**Job:** bolt the top of a cabinet door behind a fixed strike when the handle's crank turns. 400 a year, outdoors but behind the door.

**Datum:** heights above the handle's axis, depths behind the door's outer face.

- Crank pin: 8 mm diameter, 29 mm from the axis. It stands straight above the axis when latched and level with it, 29 mm to one side, when free. Between its washers there is 6.8 mm, starting 23.6 deep.
- Guide on the door: at height 406.5 to 409, on the axis's centre line. Its opening will be cut to suit.
- Strike: lower edge at 431, rear face 23 deep. The edge is a bend of 5 mm outside radius, so the rear face is flat only from 436 up. Catch at least 20 mm behind it; be clear of it when free.
- Ceiling at 463.
- A door standing 5 mm proud must be drawn in.
- Loads: 690 N along the rod if its tip jams on the strike; 100 N from the strike, pushing the tip backward.

A jam loads the rod as a strut, about 408 mm long between crank pin and guide. A flat 18 × 6 mm bar of S235 buckles at about 4.0 kN, well above 690 N. At 3 mm thick it would buckle near 500 N.

The flat part runs 412 mm from the pin. Beyond it the last 17 mm is bent back 20°, so the tip lies 5.8 mm further back. With the 0.6 mm gap to the strike, it can still enter behind a door that stands about 6 mm proud, and pull it in.

Latched, the tip is at height 457 and catches 26 mm. Free, it ends more than 3 mm below the strike. The strike's 100 N acts where its flat face begins, 27 mm beyond the guide: 2.7 N m on 108 mm³, or 25 MPa.

The pin hole is 8.3 mm and the end round it is rounded. The rod is laser cut, bent once and zinc plated, since paint would rub off in the guide.

CAD program (CadQuery, mm):

```python
"""Upper rod.

The origin is on the crank pin's axis, in the rod's front face: latched, 29 above the handle's axis and 23.6 deep.
Y runs up the rod, Z toward the door's outer face.
"""

from math import cos, radians, sin, tan
import cadquery as cq

PLAY = 0.3
ROD_W = 18
ROD_T = 6
ROD_UP = 412
RAMP = 17
RAMP_ANGLE = 20
TIP_R = 3
PIVOT_D = 8


def toward(point, length, angle):
    return point[0] + length * cos(radians(angle)), point[1] + length * sin(radians(angle))


length = ROD_UP

tip = toward((length, 0), RAMP, -RAMP_ANGLE)
tip_under = toward(tip, ROD_T, -90 - RAMP_ANGLE)
bend_under = (length - ROD_T * tan(radians(RAMP_ANGLE / 2)), -ROD_T)

rod = (
    cq.Workplane("YZ")
    .polyline([(0, 0), (length, 0), tip, tip_under, bend_under, (0, -ROD_T)])
    .close()
    .extrude(ROD_W / 2, both=True)
)

# Bend with inside radius ROD_T
rod = rod.edges(cq.selectors.NearestToPointSelector((0, length, 0))).fillet(2 * ROD_T)
rod = rod.edges(cq.selectors.NearestToPointSelector((0, *bend_under))).fillet(ROD_T)

# Tip corners
rod = rod.faces(">Y").edges("not |X").fillet(TIP_R)

# Pivot end
rod = rod.union(cq.Workplane("XY").circle(ROD_W / 2).extrude(-ROD_T))
rod = rod.cut(cq.Workplane("XY").circle((PIVOT_D + PLAY) / 2).extrude(-ROD_T))

result = rod
```
